- End stop of a lifting arm. An M12 threaded rod hangs from the arm and slides through a fixed steel plate; one buffer on the rod above the plate and one below end the travel.
- Datum: the rod's axis.
- The plate has a 17 mm hole. Its upper 11 mm are widened to 20 mm for a plastic guide, which ends flush with the plate's top and leaves about the same opening. On one side the plate's edge is only 15.5 mm from the axis.
- Behind each buffer: a steel washer, 37 mm across, and a nut.
- With the air off, the loaded arm rests on the upper buffer with 12 kN, squarely. The lower one may get 9 kN, about 4° askew.
- Parts of a cylinder pass near by: stay within 22 mm of the axis. While a buffer bears its full load on the plate, they are over 25 mm from the axis.
- It must keep its place on the rod when unloaded.
- 120 a year.

Twelve kilonewtons at rest is a lot for a soft ring, so the area comes first. A diameter of 40 mm uses most of the room. Less the plate's hole and the bit that overhangs its edge, 952 mm² bear the load, at 12.6 MPa. Soft rubber would squeeze out, so the material is a hard polyurethane, TPU of 92 Shore A.

The height of 15 mm gives some travel to soften the landing and to even out the 4° of skew, yet is low enough for the ring not to buckle. I expect about 4 mm of squeeze under the full load, to be tested.

The ring keeps its volume, so 4 mm of squeeze widens its section from 1151 to 1151 × 15/11 = 1569 mm². Round the 12 mm rod that makes about 46 mm across on average, and some 49 mm at half height. This is up to 2.5 mm past the 22 mm limit, but only while the ring is pressed on the plate, when the cylinder's parts are over 25 mm from the axis. That leaves little to spare, so the test must measure the swell too.

The bore is 11.6 mm, so the ring grips the M12 thread by itself. At 120 a year it is turned from rod, since a mould would not pay.

The model, in CadQuery:

```python
"""Lift buffer."""

import cadquery as cq

BUFFER_D, BUFFER_H = 40, 15

result = (
    cq.Workplane("XY")
    .circle(BUFFER_D / 2)
    .extrude(BUFFER_H)
    .edges("%CIRCLE")
    .chamfer(0.5)        # a lead-in chamfer at both ends
    .faces(">Z")
    .workplane()
    .hole(11.6)        # grips the M12 rod, which is of class 8.8
)
```
